This part links a micropipette's thin piston to its plunger rod, and makes the first stop by landing on a sprung washer. Heights are from its landing face.

- Piston: steel, 1.012 mm across, its top 8.4 mm below the datum. A neck 0.7 mm across and 1.2 mm long starts 2 mm under that top. Seal drag is about 0.4 N, and no glue is allowed.
- Rod: 2.5 mm across, ending 5.4 mm below the datum. It only pushes, up to 30 N, and the piston must be free to find its line in the seal.
- Return spring: 4.7 mm inside, pressing up on the landing face with 1.2 to 2.4 N.
- Washer: 12.7 mm below at rest, with a 6.6 mm mouth. It then yields 2.5 mm.
- Room: a 9.2 mm bore, 1.4 mm above the datum, and a fixed spigot 29.9 mm below it.
- Autoclaved at 121 °C; 20,000 a year.

Piston, rod and spring all meet here, so the holder is one round shape: a flange on a long stem. It is glass-filled PPS, stiff at 121 °C, and is injection moulded round the finished piston. Plastic fills the neck and holds the piston without glue.

The rod stands in a 2.8 mm socket. Its 0.15 mm a side lets the piston follow the seal, and the return spring keeps the two together. A 30 N push hangs on the wall round the socket, about 9.1 mm², which gives 3.3 MPa.

The flange is 8 mm across, so it overlaps the washer's 6.6 mm mouth by 0.7 mm all round. At 1.2 mm thick it fits under the 1.4 mm limit.

The stem, 4.3 to 4.5 mm across, guides the spring from inside. It is 13.4 mm long, so its end is already 0.7 mm inside the washer at rest, which leaves the spring little room to buckle between them. After the full 15.2 mm it stops 1.3 mm above the spigot.

CAD program (FreeCAD, mm):

```python
"""Piston holder. Moulded round the piston's neck; its stem guides the return spring down into the first-stop washer."""

import FreeCAD as App
import Part
from FreeCAD import Vector

PLAY = 0.15  # a side, between the socket and the rod
PISTON_D, PISTON_L = 1.012, 57
NECK_R, NECK_AT = 0.35, PISTON_L - 3.5  # keys the piston in its holder
PISTON_PROFILE = [(NECK_R, 0), (PISTON_D / 2, 0.5), (PISTON_D / 2, NECK_AT), (NECK_R, NECK_AT + 0.3), (NECK_R, NECK_AT + 1.5), (PISTON_D / 2, NECK_AT + 1.8), (PISTON_D / 2, PISTON_L)]
SCREW_PITCH = 25.4 / 40
STROKE, BLOW_OUT = 20 * SCREW_PITCH, 2.5
SHAFT_TOP_Z = 6.2
WASHER_T = 1
FIRST_STOP_Z = SHAFT_TOP_Z + BLOW_OUT + WASHER_T
ROD_D = 2.5
ROD_Z = 17
HOLDER_Z, HOLDER_R, HOLDER_STEM, PISTON_GRIP = FIRST_STOP_Z + STROKE, 4, 13.4, 5
PISTON_Z = HOLDER_Z - HOLDER_STEM + PISTON_GRIP - PISTON_L
SPRING_GUIDE = 2.2


def section(*points):
    """A face to revolve about z, from (radius, height) points."""
    corners = [Vector(r, 0, z) for r, z in points]
    return Part.Face(Part.makePolygon(corners + corners[:1]))


def make_piston():
    profile = section((0, 0), *PISTON_PROFILE, (0, PISTON_L))
    return profile.revolve(Vector(0, 0, 0), Vector(0, 0, 1), 360)


socket, floor = ROD_D / 2 + PLAY, ROD_Z - HOLDER_Z
profile = section((0, floor), (socket, floor), (socket + 0.06, 0.7), (socket + 0.5, 1.2), (HOLDER_R, 1.2), (HOLDER_R, 0), (SPRING_GUIDE + 0.06, 0),
                  (SPRING_GUIDE - 0.06, 1.5 - HOLDER_STEM), (1.6, -HOLDER_STEM), (0, -HOLDER_STEM))
holder = profile.revolve(Vector(0, 0, 0), Vector(0, 0, 1), 360)
holder = holder.cut(make_piston().translated(Vector(0, 0, PISTON_Z - HOLDER_Z)))

result = holder
Part.show(result)
```
